- Upper cover of a spraying drone's body. It keeps rain and chemical mist off the electronics; satellite and radio receivers beneath it must work through it.
- Datum: body centre, z = 0 at the seam with the lower shell.
- Seam outline, repeated every 60 degrees: corners at (163.5, ±45) and (173, ±38) mm. The lower shell's lip rises 2.5 mm, its outside 1.2 mm within that outline.
- Six arm seals need round openings of 44 mm, centred on the seam, one in each 173 mm face.
- Six M3 screws come up through 8.4 mm tubes that end at z = 16, at (0, ±150) and (±144, ±50).
- Inside: a plate up to z = 26, bolt heads to z = 29 at radius 154, modules to z = 42 within radius 123, and one to z = 40 out to radius 129.
- Strong sun, daily hosing. 250 a year.

Sun and radio reception rule out metal and plastics that chalk, so I choose ASA. Injection moulding gives the bosses and the lapped edge in one shot; a formed sheet would need them glued on.

The wall is about 2.2 mm thick. At the seam only its outer 1 mm comes down past the lip, with 0.2 mm of play, so water runs off outside the joint. The sides lean 1.5 degrees for release. Above z = 32 the shoulder slopes inward over the bolt heads, and a crown rises to z = 68 over the modules. Its top is domed to a 1,400 mm radius, so water doesn't stand on it.

Each arm opening is half in this part. Its sides run out to the seam at 4 degrees, where the mould halves shut on each other, so no slides are needed. Six 8 mm bosses end at z = 16 on the screw tubes, each with a 4 mm hole for a heat-set M3 insert 6 mm long.

CAD program (build123d, mm):

```python
"""Canopy."""

import functools
import math
from build123d import *

ARM_ANGLES = range(0, 360, 60)
DRAFT, SHUT_OFF = 1.5, 4  # degrees on walls, and on edges where the halves of a mould shut on each other
LOBE_R, LOBE_HALF = 173, 38
STEP_R, STEP_HALF = 163.5, 45
RIM_Z, SHOULDER_Z, SHOULDER_SCALE = 32, 55, 0.6
SHELL_WALL, SHELL_EDGE = 2.2, 5
CROWN_FOOT = (28, 132, 81.5, 148, 163)  # height, half width, corner x, corner y, half length
CROWN_HEAD = (74, 102, 91, 84, 99)
CROWN_Z, CROWN_DOME = 68, 1400
LIP_H, LIP_PLAY = 2.5, 0.2
ARM_HOLE = 44
WELLS = [(0, -150), (0, 150), *[(x, y) for x in (-144, 144) for y in (-50, 50)]]
WELL_Z = 16
BOSS_D = 8
INSERT_D, INSERT_L = 4, 6  # heat-set insert M3


def polar(r, angle):
    return r * math.cos(math.radians(angle)), r * math.sin(math.radians(angle))


def round_the_arms(points):
    return [tuple(Vector(*p).rotate(Axis.Z, a))[:2] for a in ARM_ANGLES for p in points]


def plug(d, depth, places):
    """The room of a hole that runs down from each place."""
    return [place * Pos(0, 0, -depth) * Solid.make_cylinder(d / 2, depth) for place in places]


def cone(foot, head, height, places):
    """A drafted boss, pin or countersink that stands on each place."""
    return [place * Solid.make_cone(foot / 2, head / 2, height) for place in places]


def drafted(d, height, degrees=1):
    return d + 2 * height * math.tan(math.radians(degrees))


def spots(points, z, turn=Location()):
    return [Pos(x, y, z) * turn for x, y in points]


FLIP = Rot(180, 0, 0)


def shell_plan(inset):
    """The outline at the seam: six arm lobes with a flat panel between each two."""
    with BuildSketch() as plan:
        Polygon(*round_the_arms([(STEP_R, -STEP_HALF), (LOBE_R, -LOBE_HALF), (LOBE_R, LOBE_HALF), (STEP_R, STEP_HALF)]), align=None)
        if inset:
            offset(amount=-inset, kind=Kind.INTERSECTION)
        corners = plan.vertices().sort_by_distance((0, 0, 0))
        fillet(corners[12:], 7 - inset)
        fillet([v for v in plan.vertices() if any(v.distance_to(c) < 1e-4 for c in corners[:12])], 3 + inset)
    return plan.face()


def shell_level(z, inset):
    return Pos(0, 0, z) * shell_plan(inset + abs(z) * math.tan(math.radians(DRAFT)))


def crown_level(z, half_width, x, y, half_length, inset):
    with BuildSketch(Plane.XY.offset(z)) as level:
        with BuildLine():
            ThreePointArc((x, -y), (half_width, 0), (x, y))
            ThreePointArc((x, y), (0, half_length), (-x, y))
            ThreePointArc((-x, y), (-half_width, 0), (-x, -y))
            ThreePointArc((-x, -y), (0, -half_length), (x, -y))
        make_face()
        if inset:
            offset(amount=-1.55 * inset, kind=Kind.INTERSECTION)
    return level.sketch.face()


@functools.cache
def canopy_form(inset):
    """The canopy as a solid: rim, sloping shoulder and raised crown."""
    rim = RIM_Z - 0.7 * inset
    top = Pos(0, 0, SHOULDER_Z - inset) * scale(shell_plan(inset), SHOULDER_SCALE, about=(0, 0, 0)).face()
    levels = [shell_level(0, inset), shell_level(rim, inset), top]
    crown_levels = [crown_level(*CROWN_FOOT, inset), crown_level(*CROWN_HEAD, inset)]
    with BuildPart() as crown:
        loft(crown_levels, ruled=True)
        with Locations((0, 0, CROWN_Z - CROWN_DOME)):
            Sphere(CROWN_DOME - inset, rotation=(0, 90, 0), mode=Mode.INTERSECT)
        fillet(crown.edges().filter_by_position(Axis.Z, SHOULDER_Z - 20, CROWN_Z), SHELL_EDGE - inset)
    with BuildPart() as form:
        loft(levels, ruled=True)
        fillet(form.edges().filter_by_position(Axis.Z, rim - 0.01, rim + 0.01), SHELL_EDGE - inset)
        add(crown.part)
        fillet(form.edges(Select.NEW), 3 + inset)
    return form.part


def lap(height, inset):
    """The room inside the half-lap at the seam."""
    return loft([shell_level(0, inset), shell_level(height, inset)], ruled=True)


def arm_openings():
    """Round holes on the seam, whose sides run out to it at the shut-off angle; so do their ends, outside the skin."""
    r, lean = ARM_HOLE / 2, math.radians(SHUT_OFF)
    y, z = polar(r, SHUT_OFF)
    with BuildPart() as opening:
        with BuildSketch(Plane.YZ.offset(LOBE_R - 8)):
            with BuildLine():
                for way in (-1, 1):
                    ThreePointArc((y, way * z), (0, way * r), (-y, way * z))
                    Polyline((way * y, z), (way * r / math.cos(lean), 0), (way * y, -z))
            make_face()
        extrude(amount=14)
        for way in (-1, 1):
            split(bisect_by=Plane((LOBE_R + 4, 0, 0), z_dir=(1, 0, way * math.tan(lean))), keep=Keep.BOTTOM)
    return [Rot(0, 0, a) * opening.solid() for a in ARM_ANGLES]


def canopy_hollows():
    """The inside between the bosses, the rebate at the seam, the arm openings and the holes for the inserts."""
    rise = SHOULDER_Z - WELL_Z
    room = canopy_form(SHELL_WALL).cut(*cone(BOSS_D, drafted(BOSS_D, rise, 0.7), rise, spots(WELLS, WELL_Z)))
    return [room, lap(LIP_H + LIP_PLAY, (SHELL_WALL - LIP_PLAY) / 2), arm_openings(),
            plug(INSERT_D, INSERT_L, spots(WELLS, WELL_Z, FLIP)), cone(INSERT_D, INSERT_D - 0.3, 10, spots(WELLS, WELL_Z + INSERT_L))]


@functools.cache
def make_canopy():
    outside, hollows = canopy_form(0), canopy_hollows()
    with BuildPart() as canopy:
        add(outside)
        for hollow in hollows:
            add(hollow, mode=Mode.SUBTRACT)
    return canopy.part


result = make_canopy()
```
